- Pivot for the jaw that holds a trailer's kingpin in a cast coupling plate. It must also shift the jaw forward, by at least 4.5 mm in three steps, to take up wear.
- Depths count from the plate's face. Coaxial bores: 45 mm from 11 to 34 mm deep, 31.5 mm from 69 to 98 mm deep.
- The jaw lies between them, 35 to 68 mm deep, bore 38 mm. At the first setting its bore is centred 2.1 mm left of and 2.1 mm behind the plate's bores.
- At the top is a recess of 65 mm diameter, floor 11 mm deep. Nothing may stand higher than 3 mm below the face.
- An 8 mm dowel stands in the recess, 31 mm from the axis at 45° to the front right, its top 3 mm deep.
- Fitted and reset from above; a 3/16 in split pin secures it below.
- Up to 300 kN rearward from the jaw, depending on where the lock backs the jaw's leg. Grease and water.
- 4,000 a year.

An eccentric does both jobs in one piece. The middle journal, 37.75 mm, sits 3 mm off the axis of the end journals. Three turns of 45° carry its centre from 2.1 mm behind that axis to 3 mm ahead: 5.1 mm.

The head, 62 mm across and 8 mm thick, has notches that drop over the dowel. With the split pin out, it is lifted 8 mm, turned and dropped again. Its top lies 3 mm below the face. There is a fifth notch beyond the four settings.

All steps fall toward the tip, so the pin goes in from above. A 45° cone under the eccentric finds the jaw's bore. The lower journal, 31.4 mm, is the smallest section: half the load gives 150,000 / 774 = 194 MPa in shear.

It is 42CrMo4, turned, notched and cross drilled, then hardened, and its journals are ground last, since hardening scales them and can warp them, and the end ones have only 0.1 mm of play. A milled tick on the head shows the setting.

CAD program (CadQuery, mm):

```python
"""Jaw pin."""

from math import cos, radians, sin
import cadquery as cq

JAW_Z, JAW_T = -51.5, 33  # middle and thickness of jaw and lock
LAND_PLAY = 1
HEAD_D = 62
HEAD_T = 8
SEAT_Z = -11
NOTCHES = 5
NOTCH_STEP = 45
NOTCH_D = 8.5
TICK_W = 1.587
TICK_DEPTH = 0.5
HEAD_TICK = (10, 26)
UPPER_BORE, LOWER_BORE, JAW_BORE, PIN_PLAY, JAW_PLAY = 45, 31.5, 38, 0.1, 0.25
ECCENTRIC, ECCENTRIC_AT = 3, 225  # three steps clockwise move the pivot 5.1 forward, and the kingpin's seat 3
PIN_END, PIN_CHAMFER, CLINCH_Z, NECK_Z, NECK_R = -111, 2, -100.6, -67.5, 3  # the neck is a 45 degree cone that finds the jaw's bore
COTTER_D = 4.8
LAND_TOP = JAW_Z + JAW_T / 2 + LAND_PLAY


def polar(centre, r, angle):
    return centre[0] + r * cos(radians(angle)), centre[1] + r * sin(radians(angle))


upper, lower = (UPPER_BORE - PIN_PLAY) / 2, (LOWER_BORE - PIN_PLAY) / 2
pin = (
    cq.Workplane("XZ")
    .polyline([
        (0, PIN_END),
        (lower - PIN_CHAMFER, PIN_END),
        (lower, PIN_END + PIN_CHAMFER),
        (lower, NECK_Z),
        (upper, NECK_Z + upper - lower),
        (upper, LAND_TOP),
        (0, LAND_TOP),
    ])
    .close()
    .revolve(360, (0, 0, 0), (0, 1, 0))
    .edges(cq.selectors.NearestToPointSelector((0, 0, NECK_Z)))
    .fillet(NECK_R)
)
pivot = (
    cq.Workplane("XY")
    .center(*polar((0, 0), ECCENTRIC, ECCENTRIC_AT))
    .circle((JAW_BORE - JAW_PLAY) / 2)
    .extrude(PIN_END)
)
land = cq.Workplane("XY", origin=(0, 0, LAND_TOP)).circle(upper).extrude(SEAT_Z - LAND_TOP)
head = cq.Workplane("XY", origin=(0, 0, SEAT_Z)).circle(HEAD_D / 2).extrude(HEAD_T)
notches = (
    cq.Workplane("XY", origin=(0, 0, SEAT_Z))
    .polarArray(HEAD_D / 2, NOTCH_STEP, NOTCH_STEP, NOTCHES, fill=False)
    .circle(NOTCH_D / 2)
    .extrude(HEAD_T)
)
tick = (  # shows the setting
    cq.Workplane("XY")
    .center(0, -sum(HEAD_TICK) / 2)
    .slot2D(HEAD_TICK[1] - HEAD_TICK[0] + TICK_W, TICK_W, 90)
    .extrude(SEAT_Z + HEAD_T - TICK_DEPTH)
)
cotter = (
    cq.Workplane("XZ", origin=(0, 0, CLINCH_Z))
    .circle(COTTER_D / 2)
    .extrude(LOWER_BORE / 2, both=True)
)

result = pin.intersect(pivot).union(land).union(head).cut(notches).cut(tick).cut(cotter)
```
